- Holds three instruments in one plane inside a drone's camera ball, so that they look the same way.
- Datum: the ball's centre seen from the front; x to the side, z up.
- Mounts in the ball: M3 threads at x ±66, z ±44.
- Each instrument has two M3 threads in its back. Zoom camera, 260 g: x −18, z ±23. Thermal camera, 110 g: x 24, z 5 and 23. Laser ranger, 60 g: x 22, z −14 and −26.
- Their cables leave at the middle of each back.
- The ball's own cable enters from one side at z = 0 and must pass behind the bench.
- Inside width: 157 mm.
- Load: 3 g. Heat from the instruments: 7 W.
- 60 a year.

One flat plate keeps the three lines of sight parallel without adjusters. I laser-cut it from 2 mm aluminium sheet, which also spreads the 7 W. The instruments weigh 430 g, only 13 N at 3 g, so thickness is no concern for strength. The plate is 144 × 102 mm at its corners, where four screws hold it. Between them it narrows to 92 mm, and the ball's cable passes through the gap at the side. Holes of 3.4 mm take the instruments' screws from behind. Behind each instrument a hole lets its cable through: 20 mm for the zoom camera, 7 for the thermal camera and 5 for the ranger. With no bends, it stays as flat as the sheet it is cut from.

The part in CadQuery (millimetres):

```python
"""Optical bench, drawn lying flat and seen from the front: X runs to the right, Y is the brief's z, and Z runs forward from the plate's back."""

import cadquery as cq

CLEAR = {2: 2.4, 3: 3.4, 4: 4.5, 5: 5.5}  # clearance holes
PLATE_T = 2
BENCH_SCREWS = (66, 44)
OPTICS = {"zoom": (-18, 0, 46, 58, 44), "thermal": (24, 14, 30, 30, 28), "ranger": (22, -20, 24, 24, 20)}  # x, z, width, height, lens


def both_sides(points):
    return [*points, *((-x, y) for x, y in reversed(points))]


def corners(length, width):
    return [(i * length / 2, j * width / 2) for i in (1, -1) for j in (1, -1)]


def optic_screws(name):
    return [(0, s * (OPTICS[name][3] / 2 - 6)) for s in (1, -1)]


def bench_screws():
    return [(OPTICS[name][0] + x, OPTICS[name][1] + z) for name in OPTICS for x, z in optic_screws(name)]


def make_optical_bench():
    x, z = BENCH_SCREWS
    points = both_sides([(x + 6, -z - 7), (x + 6, 7 - z), (46, -26), (46, 26), (x + 6, z - 7), (x + 6, z + 7)])
    bench = (
        cq.Workplane("XY")
        .polyline(points)
        .close()
        .extrude(PLATE_T)
        .edges("|Z")
        .fillet(4)
        .faces(">Z")
        .workplane(origin=(0, 0, 0))
        .pushPoints(bench_screws() + corners(2 * x, 2 * z))
        .hole(CLEAR[3])
    )
    for name, d in zip(OPTICS, (20, 7, 5)):
        bench = bench.faces(">Z").workplane(origin=(0, 0, 0)).pushPoints([OPTICS[name][:2]]).hole(d)
    return bench


result = make_optical_bench()
```
